- Needed: 500,000 a year, for a ball bearing in which this ring turns with the shaft, up to 10,000 r/min.
- All sizes are from the bearing axis and mid-plane.
- Shaft: 30 k5 seat, shoulder at least 35.6 mm diameter, fillet up to 1 mm. The ring is 16 mm wide; its bore may be up to 0.010 mm under size.
- Nine 9.525 mm balls run around it on a 46.5 mm pitch circle. Total radial play is 0.012 mm on diameter, half of it here.
- The outer track has a 5.0 mm groove radius and 52.2 mm shoulders. Axial float must stay under 0.2 mm at 0.020 mm play.
- Balls are fed in with this ring pushed 5 mm aside.
- The cage's bore is 42.3 mm and floats about 0.3 mm.
- Worst loads: 5,560 N from one ball; 5.6 kN total thrust, either way.
- Oil, -20 to 100 °C.

The shaft fit, the ball track and the thrust flanks all sit in one small section, so the ring is a single piece of 100Cr6 hardened to 62 HRC. It is forged and turned, then ground on faces, bore, shoulders and raceway.

The track bottom is 46.5 - 9.525 - 0.006 = 36.969 mm in diameter, with 3.48 mm of steel under it. Its 4.95 mm radius is 0.52 of the ball. With the outer groove that gives 0.18 mm of float at the loosest play.

Shoulders of 40.2 mm make the groove 1.62 mm deep. Higher ones would back the thrust further up the flank, but would take room from the cage, which now clears by 1.05 mm, and from the 11 mm filling gap.

The bore is plain, with 1.5 mm corner radii that clear the shaft fillet. The flat face starts at 33 mm diameter, so a 35.6 mm shoulder bears on it. The shoulders' outer edges have 0.5 mm chamfers.

The part in CadQuery (millimetres):

```python
"""Inner ring."""

import cadquery as cq

BORE = 30
WIDTH = 16
BALL_D = 9.525  # 3/8 inch, ISO 3290 grade G10, bought lapped and sorted into gauges
PITCH_D = 46.5
PLAY = 0.012  # radial clearance, normal class of ISO 5753, set by the choice of ball gauge
INNER_GROOVE_R = 4.95
INNER_RACE_D = PITCH_D - BALL_D - PLAY / 2
INNER_SHOULDER_D = 40.2
BORE_CORNER_R = 1.5
SHOULDER_CHAMFER = 0.5

ring = (
    cq.Workplane("XY", origin=(0, 0, -WIDTH / 2))
    .circle(INNER_SHOULDER_D / 2)
    .circle(BORE / 2)
    .extrude(WIDTH)
    .edges(cq.selectors.RadiusNthSelector(0))
    .fillet(BORE_CORNER_R)
    .edges(cq.selectors.RadiusNthSelector(-1))
    .chamfer(SHOULDER_CHAMFER)
)

groove = (
    cq.Workplane("XZ")
    .moveTo(INNER_RACE_D / 2 + INNER_GROOVE_R, 0)
    .circle(INNER_GROOVE_R)
    .revolve(360, (0, 0, 0), (0, 1, 0))
)

result = ring.cut(groove)
```
